An autosampler's arm finds its zero angle when a pin on its upright post passes an optical switch. The switch has to ride up and down with the carriage that carries the post.

From the post's axis and the carriage's underside:
- Carriage: flat flank 22 mm from the axis, 26 mm high, with M3 threads 8 and 19 mm up.
- Pin: 2.5 mm thick, level, 46 mm up; its tip sweeps at 17.5 mm radius.
- Switch: bought, 3 g, base 25 mm long, 11 mm high, two M3 holes 19 mm apart. Its slot is 3.8 mm wide, with its floor 3 mm above the base. The long side stands upright.
- Everything, screws included, must stay within 31 mm of the axis, to pass an opening.
- 150 a year, dry, hardly any load.

The carriage's flank already lies at the right distance. A switch with its base 22 mm from the axis has its slot's floor at 19 mm, so the pin's tip at 17.5 mm passes with 1.5 mm to spare. The part can therefore be a flat strip on that flank, without a bend whose tolerance would shift the switch.

It is laser-cut from 2 mm DC01 steel and zinc plated, 14 mm wide and 59 mm long. Two 3.4 mm holes match the carriage's threads. Above them, two 4.2 mm holes sit 9.5 mm to each side of the pin's height and take clinch nuts, so nothing has to be held behind the strip. The pin then runs in the middle of the slot, with 0.65 mm above and below. Screw heads on the outer face end 27 mm from the axis, inside the 31 mm allowed.

The model, in build123d:

```python
"""Switch strip. x and y are from the post's axis; the carriage's underside is at z = 100."""

import math
from build123d import *

SHEET = 2
CLEAR = {3: 3.4, 4: 4.5, 5: 5.5, 6: 6.6}  # clearance holes to ISO 273
CLINCH = {3: 4.2, 4: 5.4, 5: 6.4, 6: 8.7}  # holes for self-clinching standoffs and nuts
SWITCH_HOLES = 19
LOBE_HALF = 22
SWING_FLAG_Z = 146
SWING_STRIP_SCREWS = (108, 119)
ADD = Mode.ADD
CUT = Mode.SUBTRACT
WAYS = {"X": (1, 0, 0), "Y": (0, 1, 0), "Z": (0, 0, 1)}


def across(axis, at):
    return {"X": Plane.YZ.offset(at), "Y": Plane.XZ.offset(-at), "Z": Plane.XY.offset(at)}[axis]


def line_through(corners, closed=False):
    """Straight lines from corner to corner, rounded where a corner has a radius."""
    spots, ends, edges = [Vector(*c[:2]) for c in corners], [], []
    for k, (c, p) in enumerate(zip(corners, spots)):
        if len(c) < 3 or not c[2]:
            ends.append((p, None, p))
            continue
        back, on = (spots[k - 1] - p).normalized(), (spots[(k + 1) % len(spots)] - p).normalized()
        half = math.acos(back.dot(on)) / 2
        leg, crown = c[2] / math.tan(half), c[2] / math.sin(half) - c[2]
        ends.append((p + back * leg, p + (back + on).normalized() * crown, p + on * leg))
    for k, (a, middle, b) in enumerate(ends):
        if middle is not None:
            edges.append(Edge.make_three_point_arc(a, middle, b))
        if (closed or k < len(ends) - 1) and ((ahead := ends[(k + 1) % len(ends)][0]) - b).length > 1e-5:
            edges.append(Edge.make_line(b, ahead))
    return Wire(edges)


def prism(axis, a, b, corners, mode=ADD):
    with BuildSketch(across(axis, a)) as outline:
        add(Face(line_through(corners, closed=True)))
    extrude(outline.sketch, b - a, dir=WAYS[axis], mode=mode)


def slab(axis, a, b, u, v, r=0, mode=ADD):
    prism(axis, a, b, [(u[0], v[0], r), (u[1], v[0], r), (u[1], v[1], r), (u[0], v[1], r)], mode)


def rounds(axis, a, b, d, at=((0, 0),), mode=ADD):
    with BuildSketch(across(axis, a)) as circles:
        with Locations(*at):
            Circle(d / 2)
    extrude(circles.sketch, b - a, dir=WAYS[axis], mode=mode)


def holes(axis, a, b, d, at=((0, 0),)):
    rounds(axis, a, b, d, at, CUT)


def grid(us, vs):
    return [(u, v) for v in vs for u in us]


def pair(u):
    return (-u, u)


def switch_screws(z):
    return [(0, z + rise) for rise in pair(SWITCH_HOLES / 2)]


through = ("X", LOBE_HALF, LOBE_HALF + SHEET)
with BuildPart() as strip:
    slab(*through, pair(7), (SWING_STRIP_SCREWS[0] - 6, SWING_FLAG_Z + 15), 2)
    holes(*through, CLEAR[3], grid([0], SWING_STRIP_SCREWS))
    holes(*through, CLINCH[3], switch_screws(SWING_FLAG_Z))

result = strip.part
```
